Please design the upright of a hand-pumped shop press. Two of them tie the top beam to the table, and each pulls 53.5 kN at full load, 59 kN when the overload valve opens. Datum: bottom of the face toward the work.

- Foot: a steel angle, one leg under the upright and one against that face, with a 4 mm root radius. Two M10 bolts, 22 up and 25 either side of centre. Its floor leg ends 47 outboard.
- Table pin: 18 mm, pushed in by hand front to back, 20 outboard. Eight levels, 88 apart, the lowest 108 up.
- Beam bracket: 90.8 wide inside, four M10 bolts, two from the front and two from the rear, 20 outboard, at 1,137 and 1,177 up. It ends at 1,200.
- Sliding guides, 93 wide inside, run along it.

The workshop is damp and hands touch it daily. We need 6,000 a year.

The pin should be held at two places, so I use a channel with its open side outboard: 90 x 44 x 4, 1,200 long, S355. It is sawn from cold-rolled stock and powder coated. Both flanges are drilled in one jig, which keeps each pair of holes in line.

Beside a hole the pull gives 106 MPa, and the pin line's 9 mm offset from the centroid adds 154 MPa of bending. The 260 MPa total stays under the 355 yield.

Bearing is the weak point. The 18.5 mm holes have mouths broken by only 0.2, leaving 3.6 mm: 26.75 kN / (18 x 3.6) = 413 MPa. The holes will bed in slightly, by an estimated 0.15 mm.

A 5 mm bevel on the web's lower end clears the foot's root radius, so the upright sits flat. The flange edges and the top end are broken 0.4 for hands.

The part in OpenSCAD (millimetres):

```openscad
// Upright. Cold-rolled channel, of strip with dressed edges; origin at the bottom of the web's back.

$fn = 96;

EDGE_BREAK = 0.4;  // on the open edges of pieces that are too long to tumble
UPRIGHT_L = 1200;
UPRIGHT_D = 90;
UPRIGHT_W = 44;
UPRIGHT_T = 4;
UPRIGHT_R = 6;
HOLE_GAUGE = 20;  // back of the web to the line of holes
BED_HOLE_D = 18.5;
BED_HOLE_Z = 111;
BED_PITCH = 88;
BED_LEVELS = 8;
HOLE_BREAK = 0.2;  // at the pin holes' mouths; no more, since the pins bear on what is left
FOOT_T = 3;
WEB_BEVEL = 5;  // the upright's web clears the root of the foot
BOLT_HOLE = 11;  // ISO 273 clearance for M10
FOOT_BOLT_PITCH = 50;
FOOT_BOLT_Z = 25;
HEIGHT = FOOT_T + UPRIGHT_L;
BRACKET_H = 86;
TOP_BOLT_PITCH = 40;
BEAM_Z = HEIGHT - BRACKET_H / 2;

eps = 0.01;
bend_r = UPRIGHT_R + UPRIGHT_T;  // outside of the bends

// Two columns on the axes of the bends, and all between them.
module bend_columns(r1, r2, h) {
    hull()
        for (side = [-1, 1])
            translate([bend_r, side * (UPRIGHT_D / 2 - bend_r), 0])
                cylinder(r1 = r1, r2 = r2, h = h);
}

// The web with both bends, up to where the legs run straight.
module web() {
    intersection() {
        translate([-1, -UPRIGHT_D / 2 - 1, -1])
            cube([bend_r + 1, UPRIGHT_D + 2, UPRIGHT_L + 2]);
        difference() {
            hull() {
                bend_columns(bend_r, bend_r, UPRIGHT_L - EDGE_BREAK);
                bend_columns(bend_r - EDGE_BREAK, bend_r - EDGE_BREAK, UPRIGHT_L);
            }
            translate([0, 0, -eps])
                bend_columns(UPRIGHT_R, UPRIGHT_R, UPRIGHT_L + 2 * eps);
            translate([0, 0, UPRIGHT_L - EDGE_BREAK - eps])
                bend_columns(UPRIGHT_R - eps, UPRIGHT_R + EDGE_BREAK + eps, EDGE_BREAK + 2 * eps);
        }
    }
}

// The straight part of the leg on +y, with its top and its tip chamfered.
module leg() {
    c = EDGE_BREAK;
    l = UPRIGHT_W - bend_r;
    translate([bend_r, UPRIGHT_D / 2 - UPRIGHT_T, 0])
        hull() {
            cube([l - c, UPRIGHT_T, UPRIGHT_L - c]);
            translate([0, c, 0]) cube([l - c, UPRIGHT_T - 2 * c, UPRIGHT_L]);
            translate([0, c, 0]) cube([l, UPRIGHT_T - 2 * c, UPRIGHT_L - c]);
        }
}

// Cutter for a pin hole through one leg, centred in the strip, along z.
module pin_hole() {
    r = BED_HOLE_D / 2;
    cylinder(r = r, h = UPRIGHT_T + 2, center = true);
    for (end = [0, 1])
        mirror([0, 0, end])
            translate([0, 0, UPRIGHT_T / 2 - HOLE_BREAK - eps])
                cylinder(r1 = r - eps, r2 = r + HOLE_BREAK + eps, h = HOLE_BREAK + 2 * eps);
}

difference() {
    union() {
        web();
        leg();
        mirror([0, 1, 0]) leg();
    }

    for (level = [0 : BED_LEVELS - 1], side = [-1, 1])
        translate([HOLE_GAUGE, side * (UPRIGHT_D - UPRIGHT_T) / 2, BED_HOLE_Z - FOOT_T + level * BED_PITCH])
            rotate([90, 0, 0])
                pin_hole();

    for (side = [-1, 1])
        translate([HOLE_GAUGE, 0, BEAM_Z - FOOT_T + side * TOP_BOLT_PITCH / 2])
            rotate([90, 0, 0])
                cylinder(d = BOLT_HOLE, h = UPRIGHT_D + 2, center = true);

    rotate([90, 0, 0])
        cylinder(r = WEB_BEVEL, h = UPRIGHT_D + 2, center = true, $fn = 4);

    for (side = [-1, 1])
        translate([-eps, side * FOOT_BOLT_PITCH / 2, FOOT_BOLT_Z - FOOT_T])
            rotate([90, 0, 90])
                cylinder(d = BOLT_HOLE, h = UPRIGHT_T + 2 * eps);
}
```
